Please design the front cover of a golf trolley's base, 2,000 a year. Coordinates are x from the middle, y rearward, z above ground.

It sits on the tub's edge: z 131 from y 250 to 282, rising to z 172 at y 318, then level to y 372. There it meets the rear lid, whose section is 232 mm wide up to z 187 and bevels to 176 mm at z 211.

A battery 148 mm wide, with its top at z 199, slides in from the front underneath it. Two 4.2 mm screws come up through tub posts at x ±96, y 277, which end at z 128.

On top, at x ±60, y 364, z 211.5, M5 screws hold the front feet of two bag supports. Each foot presses 43 N down, 24 N forward and 32 N outward, and tips outward with 3.2 N m. Rain and hosing must run off. The battery is sealed by itself.

The cover is a visible shell with modest loads except at the bag supports, which decide the material: I mould it in PA6 with 30% glass fibre, with 3 mm walls. It parts at the seam, and the core forms the battery's mouth.

The mouth is 152 mm wide and reaches z 201, which leaves 2 mm beside and above the battery. A band round it stands 1.5 mm proud of the sloping front. Behind the mouth, two ribs come down to 0.3 mm above the battery and keep it from lifting.

The bag supports need metal threads, since they may come off for repair. Each gets a 12 mm boss with a through hole, 10.5 mm long, for an 8 mm M5 insert, under a raised 14 mm pad at z 211.5. Tipping over the pad's edge pulls the insert with 3.2 N m / 7 mm = 460 N, which needs a pull-out test. A plain top wall round the boss would be too weak: the same moment would bend it with about 3 × 3,200 / (π × 6 × 3²) = 57 MPa, where PC-ABS yields, and PC-ABS should carry no more than about 15 MPa for long. So three 2 mm ribs run under the top, from bevel to bevel at y 358.5, 364 and 369.5, joined to both bosses and reaching down to z 201, 2 mm above the battery. With 20 mm of the wall they have a section modulus of 130 mm³. The two feet tip in opposite directions and the bevels give way easily, so the ribs between the bosses can carry the whole moment: 3,200 / 130 = 25 MPa. That is still too much for PC-ABS, and the battery leaves no room for deeper ribs, so the cover is of PA6 with 30% glass fibre, which carries about 30 MPa for long even when damp. A fine texture outside hides the fibres and the ribs' faint sink marks. Two bosses at x ±96 reach down to the tub's posts, so the fixing screws stay out of sight and out of the rain. The rear edge stops 0.2 mm short of the joint.

The part in build123d (millimetres):

```python
"""Cowl. The lid's front part, arched over the battery's mouth."""

import math
from collections import namedtuple
from build123d import *

DRAFT, FINE_DRAFT = 1.0, 0.6
WALL = 3
SIDES = (1, -1)
Screw = namedtuple("Screw", "d clear pilot head")
ST42 = Screw(4.2, 4.7, 3.3, 8.8)
SEAM = 0.2
BASE_HALF = 116
BASE_FRONT = 250
BASE_JOINT = 372
BASE_REAR = 587
BASE_PLAN = [(BASE_HALF, BASE_FRONT, 28), (BASE_HALF, BASE_REAR, 60)]
SEAM_Z = 172
SEAM_FALL = 4.3
CHEEK_SEAM = [(230, 131), (282, 131), (318, 172)]
SHOULDER_Z = 187
BEVEL_IN = 28
TOP_Z = 211
COWL_TOP = [(235, 148), (292, 167, 15), (341, TOP_Z, 6), (400, TOP_Z)]
BAY_HALF = 74.8
BAY_TOP = 201
BAY_WALL_END = 305
CRADLE_X, CRADLE_SEATS = 60, ((364, 211.5), (440, 205))
CHIMNEYS = ((96, 277, 128), (96, 388, 166), (72, 550, 150))
RUNNER_X = 68.5
INSERT_SEAT = 5.9
BATTERY_AT = (0, 267.5, 154.5)
CASE_HALF = (74, 44.5)


def lean(height, draft=DRAFT):
    """How far a drafted wall moves over its height."""
    return abs(height) * math.tan(math.radians(draft))


def outline(corners, grow=0.0, z=0.0):
    """The lines and arcs through corners (x, y) or (x, y, radius), grown outward, at height z."""
    points = [Vector(c[0], c[1], z) for c in corners]
    hand = math.copysign(1, sum(a.X * b.Y - a.Y * b.X for a, b in zip(points, points[1:] + points[:1])))
    bends = []
    for k, p in enumerate(points):
        a, b = (p - points[k - 1]).normalized(), (points[(k + 1) % len(points)] - p).normalized()
        out_a, out_b = Vector(a.Y, -a.X) * hand, Vector(b.Y, -b.X) * hand
        p = p + (out_a + out_b) * (grow / (1 + out_a.dot(out_b)))
        if len(corners[k]) < 3 or not corners[k][2]:
            bends.append((p,))
            continue
        r, half = max(corners[k][2] + grow * math.copysign(1, a.cross(b).Z * hand), 0.2), math.radians(a.get_angle(b)) / 2
        bends.append((p - a * r * math.tan(half), p + (b - a).normalized() * r * (1 / math.cos(half) - 1), p + b * r * math.tan(half)))
    edges = []
    for bend, after in zip(bends, bends[1:] + bends[:1]):
        if len(bend) == 3:
            edges.append(Edge.make_three_point_arc(*bend))
        edges.append(Edge.make_line(bend[-1], after[0]))
    return edges


def flank(a, b):
    """The flat or conical face between an outline's edge and the same edge on the next level."""
    if a.geom_type == GeomType.LINE:
        return Face(Wire.make_polygon([a @ 0, a @ 1, b @ 1, b @ 0]))
    if abs(Vector(a.arc_center - b.arc_center).cross(Vector(0, 0, 1))) > 1e-5:
        return Face.make_surface_from_curves(a, b)
    return Face.revolve(Edge.make_line(a @ 0, b @ 0), math.degrees(a.length / a.radius), Axis(a.arc_center, (a @ 0 - a.arc_center).cross(a % 0)))


def stack(corners, levels, plane=Plane.XY):
    """An outline carried straight from level to level (z, grow)."""
    rims = [outline(corners, grow, z) for z, grow in levels]
    sides = [flank(a, b) for low, high in zip(rims, rims[1:]) for a, b in zip(low, high)]
    return plane * Solid(Shell([Face(Wire(rims[0])), *sides, Face(Wire(rims[-1]))]))


def prism(corners, z0, z1, draft=DRAFT, grow=0.0, plane=Plane.XY):
    """An outline at z0, drawn to z1 and narrowing by the draft."""
    return stack(corners, [(z0, grow), (z1, grow - lean(z1 - z0, draft))], plane)


def post(at, d, z0, z1, draft=DRAFT, plane=Plane.XY):
    """A round boss or core pin of diameter d at z0, narrowing toward z1."""
    foot = Plane((at[0], at[1], z0), x_dir=(1, 0, 0), z_dir=(0, 0, math.copysign(1, z1 - z0)))
    high = abs(z1 - z0)
    return plane * (Solid.make_cone(d / 2, d / 2 - lean(high, draft), high, foot) if draft else Solid.make_cylinder(d / 2, high, foot))


def pilot(screw, at, mouth, floor, plane=Plane.XY):
    """A moulded hole for a thread-forming screw."""
    return post(at, screw.pilot + 0.15, mouth, floor, FINE_DRAFT, plane)


def box(x0, x1, y0, y1, r=0):
    return [(x0, y0, r), (x1, y0, r), (x1, y1, r), (x0, y1, r)]


def bar(a, b, width):
    """The outline of a rib from a to b."""
    across = Vector(a[1] - b[1], b[0] - a[0]).normalized() * (width / 2)
    return [(p[0] + s * across.X, p[1] + s * across.Y) for p, s in ((a, -1), (b, -1), (b, 1), (a, 1))]


def both(half):
    """A symmetric outline from its corners on the +x side."""
    return half + [(-c[0], *c[1:]) for c in reversed(half) if c[0]]


SIDE_VIEW, FRONT_VIEW = Plane.YZ, Plane.XZ


def seam_z(y):
    return SEAM_Z - lean(y - BASE_JOINT, SEAM_FALL)


def side_block(corners, grow=0.0, half=150):
    """An outline in the side view, drawn right across."""
    return stack(corners, [(-half, grow), (half, grow)], SIDE_VIEW)


def slab(y0, y1, x0=-150, x1=150, z0=0, z1=400):
    return stack(box(x0, x1, y0, y1), [(z0, 0), (z1, 0)])


def under_seam(lift=0.0):
    line = [*CHEEK_SEAM, (BASE_JOINT, SEAM_Z), (700, seam_z(700))]
    return side_block([*((y, z + lift) for y, z in line), (700, 0), (line[0][0], 0)], half=200)


def lid_bosses(chimneys, room):
    posts = [post((s * x, y), 8.4, top, TOP_Z, -FINE_DRAFT) for x, y, top in chimneys for s in SIDES]
    return posts, [pilot(ST42, (s * x, y), top, TOP_Z) & (room + slab(y - 5, y + 5, z1=top + 15)) for x, y, top in chimneys for s in SIDES]


def cowl_skin(inset=0.0):
    with BuildPart() as skin:
        add(prism(both(BASE_PLAN), 120, TOP_Z + 5, grow=0.4 - inset))
        add(stack(both([(BASE_HALF + BEVEL_IN, 100), (BASE_HALF + BEVEL_IN, 2 * SHOULDER_Z - TOP_Z), (BASE_HALF - 2 * BEVEL_IN, 2 * TOP_Z - SHOULDER_Z)]), [(-200, -inset - 0.3), (-420, -inset - 0.3)], FRONT_VIEW), mode=Mode.INTERSECT)
        add(side_block([*COWL_TOP, (COWL_TOP[-1][0], 100), (COWL_TOP[0][0], 100)], -inset), mode=Mode.INTERSECT)
    return skin.part


def cowl_mouth():
    return prism(box(-BAY_HALF - 1.2, BAY_HALF + 1.2, 200, 345), BAY_TOP, 120, -FINE_DRAFT)


seat_y, seat_z = CRADLE_SEATS[0]
posts, pilots = lid_bosses(CHIMNEYS[:1], cowl_skin(WALL))
ribs = [prism(bar((s * (BAY_HALF + 2.8), BASE_FRONT), (s * (BAY_HALF + 2.8), BAY_WALL_END), 3.6), TOP_Z, 120, FINE_DRAFT) for s in SIDES]
ribs += [prism(bar((s * RUNNER_X, 346), (s * RUNNER_X, 380), 2.4), TOP_Z, BATTERY_AT[2] + CASE_HALF[1] + 0.3) for s in SIDES]
ribs += [post((s * CRADLE_X, seat_y), 12, BAY_TOP, TOP_Z, -DRAFT) for s in SIDES]
ribs += [prism(bar((-120, seat_y + y), (120, seat_y + y), 2.2), TOP_Z, BAY_TOP, FINE_DRAFT) for y in (-5.5, 0, 5.5)]  # tie both bosses, against the tipping of the bag supports
with BuildPart() as cowl:
    add(cowl_skin())
    add(cowl_skin(-1.5) & prism(box(-BAY_HALF - 9, BAY_HALF + 9, 268, 345), 150, BAY_TOP + 8))
    add(cowl_skin(WALL) - ribs, mode=Mode.SUBTRACT)
    add([under_seam(), slab(BASE_JOINT - SEAM, 450), cowl_mouth()], mode=Mode.SUBTRACT)
    add([p & cowl_skin(WALL - 1) for p in posts] + [post((s * CRADLE_X, seat_y), 14, seat_z - 1.5, seat_z, 5) for s in SIDES])
    add(pilots + [post((s * CRADLE_X, seat_y), INSERT_SEAT, seat_z, BAY_TOP - 1, FINE_DRAFT) for s in SIDES], mode=Mode.SUBTRACT)

result = cowl.part
```
